- What it does: it turns freely on a robot's elbow shaft and passes the pull of one levelling rod on to another, so that the load stays level.
- Datum: elbow axis and the part's middle plane, angles from forward.
- Elbow: two taper roller bearings, 50 × 90 × 21.75 mm, back to back. Outside them, the same 90 mm bores hold a shaft seal, 60 × 90 × 10 mm, on the left and a cap, pressed in 8 mm deep, on the right.
- Rear rod: its pivot lies 350 mm away at 160°, the rod's middle 66 mm to the right of the plane.
- Front rod: pivot 440 mm away at 40°, rod's middle 66 mm to the left.
- Both rods' eyes are 60 mm wide and run on pins with a 32 mm shank, 21 mm long, drawn in by an M10 screw.
- Each rod pulls or pushes with up to 12 kN in an emergency stop.
- Wet hall; 300 needed yearly.

Three points joined by three struts carry the rods' forces mostly as push and pull. What bends the part is the rods' offset: 12 kN × 66 mm = 0.79 kN m at a corner. Two struts share it there, each about 42 × 38 mm, or 33 × 38 mm at a screw hole, which gives roughly 50 MPa of bending there. Cast iron bears that, and a sand casting gives the open triangle, the bosses and the hub in one piece.

The hub is 76 mm wide. Its two 90 mm seats are bored from both sides onto an 8 mm rib, which takes the bearings' thrust. The corner bosses are 59 mm wide: each is milled 31 mm from the middle plane on its rod's side and stays as cast at 28 mm on the other. So with 5 mm of air each 60 mm eye runs in its plane. The rear pin's socket opens to the right and the front one's to the left.

Three 8.5 mm holes in the struts screw the casting to the machine table.

The model, in FreeCAD:

```python
"""Elbow plate."""

import math
import FreeCAD as App
import Part
from FreeCAD import Vector

RIGHT = Vector(0, 0, 1)
LEFT = Vector(0, 0, -1)
DRAFT = 2  # degrees, on all castings
LEAD_IN = 0.8  # chamfer at seats and shaft ends
CUP = 0.04  # the bore for an outer ring is so much under size, P7
TOOLING_HOLE = 8.5  # holes by which castings are screwed to the machine's table


def polar(length, angle, z=0):
    return Vector(length * math.cos(math.radians(angle)), length * math.sin(math.radians(angle)), z)


REAR_CORNER, FRONT_CORNER = polar(350, 160), polar(440, 40)  # of the elbow plate, from the elbow
HUB_BEARING_OUTSIDE = 90  # taper roller bearing 30210
PLATE_HUB = 38
PLATE_BOSS = 31
PLATE_RIB = 4
LINK_SHANK = (32, 21)
LINK_EYE_R, PLATE_HUB_R, PLATE_STRUT, PLATE_HALF = 46, 63, 46, 19
SLOPE = math.tan(math.radians(DRAFT))


def barrel(at, radius, height, edge):
    """The upper half of a round boss along z with a rounded rim, widest at the parting."""
    boss = Part.makeCone(radius, radius - SLOPE * height, height, at)
    return boss.makeFillet(edge, [e for e in boss.Edges if e.CenterOfMass.z > height - 0.01])


def belt(centres, radius, z):
    """The outline of a band led anticlockwise round equal circles."""
    following = centres[1:] + centres[:1]
    angles = [math.degrees(math.atan2(b.y - a.y, b.x - a.x)) - 90 for a, b in zip(centres, following)]
    edges = []
    for i, (a, b) in enumerate(zip(centres, following)):
        start = angles[i - 1]
        turn = (angles[i] - start) % 360
        p, q, r = [a + polar(radius, start + turn * t, z) for t in (0, 0.5, 1)]
        edges.append(Part.Arc(p, q, r).toShape())
        edges.append(Part.LineSegment(r, b + polar(radius, angles[i], z)).toShape())
    return Part.Wire(edges)


def slab(centres, radius, z0, z1, draft=DRAFT):
    """The band's outline drawn from z0 to z1 with draft."""
    far = radius - abs(z1 - z0) * math.tan(math.radians(draft))
    return Part.makeLoft([belt(centres, radius, z0), belt(centres, far, z1)], True, True)


def inset(corners, distance):
    """The corners of a triangle whose sides are moved inward."""
    a, b, c = corners
    sides = [(b - c).Length, (c - a).Length, (a - b).Length]
    centre = (a * sides[0] + b * sides[1] + c * sides[2]) * (1 / sum(sides))
    inradius = (b - a).cross(c - a).Length / sum(sides)
    return [centre + (p - centre) * (1 - distance / inradius) for p in corners]


def revolved(points, at, out):
    """A body of revolution from (radius, height) points, set at a place with its axis along out."""
    profile = [Vector(r, 0, z) for r, z in points]
    body = Part.Face(Part.makePolygon(profile + profile[:1])).revolve(Vector(0, 0, 0), Vector(0, 0, 1), 360)
    body.Placement = App.Placement(at, App.Rotation(Vector(0, 0, 1), out))
    return body


def pad(at, out, size, rise=12):
    """A raised face of a casting that is milled flat; size is a diameter."""
    return Part.makeCone(size / 2, size / 2 + SLOPE * rise, rise, at, out * -1)


def bore(at, out, steps):
    """A seat: steps of (diameter, depth) from its mouth inward; the first is finished to size, behind a lead-in."""
    mouth = steps[0][0] / 2
    tops = [LEAD_IN, *(depth for _, depth in steps)]
    walls = [p for (d, depth), top in zip(steps, tops) for p in ((d / 2, -top), (d / 2, -depth))]
    return revolved([(0, 1), (mouth + LEAD_IN + 1, 1), *walls, (0, -tops[-1])], at, out)


def tapped(at, out, m, depth, pitch):
    """A tapped hole: a tap drill goes three pitches beyond the thread."""
    d, deep = m - pitch, depth + 3 * pitch
    return revolved([(0, 1), (m / 2, 1), (m / 2, -depth), (d / 2, -depth), (d / 2, -deep), (0, -deep - 0.3 * d)], at, out)


def at_side(point, z):
    """A place on a side face, and the way out of that face."""
    return Vector(point.x, point.y, z), RIGHT if z > 0 else LEFT


def pin_seat(point, z):
    """The socket of a pressed pin, with the thread for the screw that locks it."""
    at, out = at_side(point, z)
    depth = LINK_SHANK[1] + 1
    return [bore(at, out, [(LINK_SHANK[0], depth)]), tapped(at - out * depth, out, 10, 20, 1.5)]


def bearing_seats(point, half, rib, outside):
    """Seats for two taper roller bearings, back to back on a rib."""
    steps = [(outside - CUP, half - rib), (outside - 7, half + 1)]
    return [bore(*at_side(point, z), steps) for z in (half, -half)]


ELBOW_PLATE_TOOLING = [REAR_CORNER * 0.7, FRONT_CORNER * 0.7, FRONT_CORNER * 0.25]


def elbow_plate_skin():
    """An open triangle: three struts between the hub and two corner bosses."""
    corners = [Vector(0, 0, 0), FRONT_CORNER, REAR_CORNER]
    skin = slab(corners, PLATE_STRUT / 2, 0, PLATE_HALF)
    skin = skin.makeFillet(8, [e for e in skin.Edges if e.BoundBox.ZMin > PLATE_HALF - 0.01])

    opening = inset(corners, PLATE_STRUT / 2 - 4 + 14)
    skin = skin.cut(slab(opening, 14, PLATE_HALF + 1, -1, draft=11))
    top = max(skin.Faces, key=lambda f: f.CenterOfMass.z)
    rim = min(top.Wires, key=lambda w: w.Length)
    skin = skin.makeFillet(6, rim.Edges)

    skin = skin.multiFuse([
        barrel(corners[0], PLATE_HUB_R, PLATE_HUB - 3, 5),
        *(barrel(c, LINK_EYE_R, PLATE_BOSS - 3, 8) for c in corners[1:]),
    ]).removeSplitter()
    skin = skin.fuse(skin.mirror(Vector(0, 0, 0), Vector(0, 0, 1))).removeSplitter()

    return skin.multiFuse([
        pad(*at_side(corners[0], PLATE_HUB), 2 * PLATE_HUB_R - 16),
        pad(*at_side(corners[0], -PLATE_HUB), 2 * PLATE_HUB_R - 16),
        pad(*at_side(REAR_CORNER, PLATE_BOSS), 70),
        pad(*at_side(FRONT_CORNER, -PLATE_BOSS), 70),
    ]).removeSplitter()


plate = elbow_plate_skin()
cuts = [
    *bearing_seats(Vector(0, 0, 0), PLATE_HUB, PLATE_RIB, HUB_BEARING_OUTSIDE),
    *pin_seat(REAR_CORNER, PLATE_BOSS),
    *pin_seat(FRONT_CORNER, -PLATE_BOSS),
    *(Part.makeCylinder(TOOLING_HOLE / 2, 2 * PLATE_HALF + 2, at - Vector(0, 0, PLATE_HALF + 1)) for at in ELBOW_PLATE_TOOLING),
]
for cut in cuts:
    plate = plate.cut(cut)

result = plate.removeSplitter()
Part.show(result)
```
